- 400,000 a year, four to a robot vacuum: two guide its sliding bumper and two carry small levers.
- Each is held on a flat boss, 8.4 mm across, by a 2.9 mm screw with a 5.5 mm head. The screw is driven tight, yet the piece that is guided must stay free.
- Bumper tongue: ABS, 2.2 mm thick, with a slot 6.3 mm wide and 9.1 mm long.
- Lever: acetal, 2.4 mm thick, with a 6.3 mm hole, turning about 10°.
- Neither may lift off.
- The slot's ends stop the bumper. A knock at full speed is estimated at 100 N sideways on one sleeve.
- Dusty and dry.

A tight screw and a free joint need a spacer that takes the clamping. The body is 2.7 mm high, so the 2.4 mm lever keeps 0.3 mm of play and the 2.2 mm tongue 0.5 mm. That lets one size serve both places, in one mould.

Its outside is 6.0 mm, which leaves 0.3 mm in slot and hole. The bore of 3.3 mm clears the screw. A flange 10 mm across and 1 mm thick reaches well over the slot's sides and keeps tongue and lever from lifting off; the screw's 5.5 mm head alone would pass through the 6.3 mm slot. The head's load goes straight down the 6 mm body, not into the flange's overhang.

PA6 is tough under knocks and slides dry on ABS and acetal. The 100 N presses on 6 × 2.2 mm, or 7.6 MPa, and the screw backs the wall from inside. A 0.3 mm chamfer at the foot leads the sleeve into slot or hole.

CAD program (CadQuery, mm):

```python
"""Sleeve."""

import cadquery as cq

CLEAR = 3.3
SLEEVE_D = 6
SLEEVE_H = 2.7
SLEEVE_FLANGE = 1

# A profile of (radius, z) revolved about z
result = (
    cq.Workplane("XZ")
    .polyline([
        (CLEAR / 2, 0),
        (SLEEVE_D / 2 - 0.3, 0),
        (SLEEVE_D / 2, 0.3),
        (SLEEVE_D / 2, SLEEVE_H),
        (5, SLEEVE_H),
        (5, SLEEVE_H + SLEEVE_FLANGE),
        (CLEAR / 2, SLEEVE_H + SLEEVE_FLANGE),
    ])
    .close()
    .revolve(360, (0, 0, 0), (0, 1, 0))
)
```
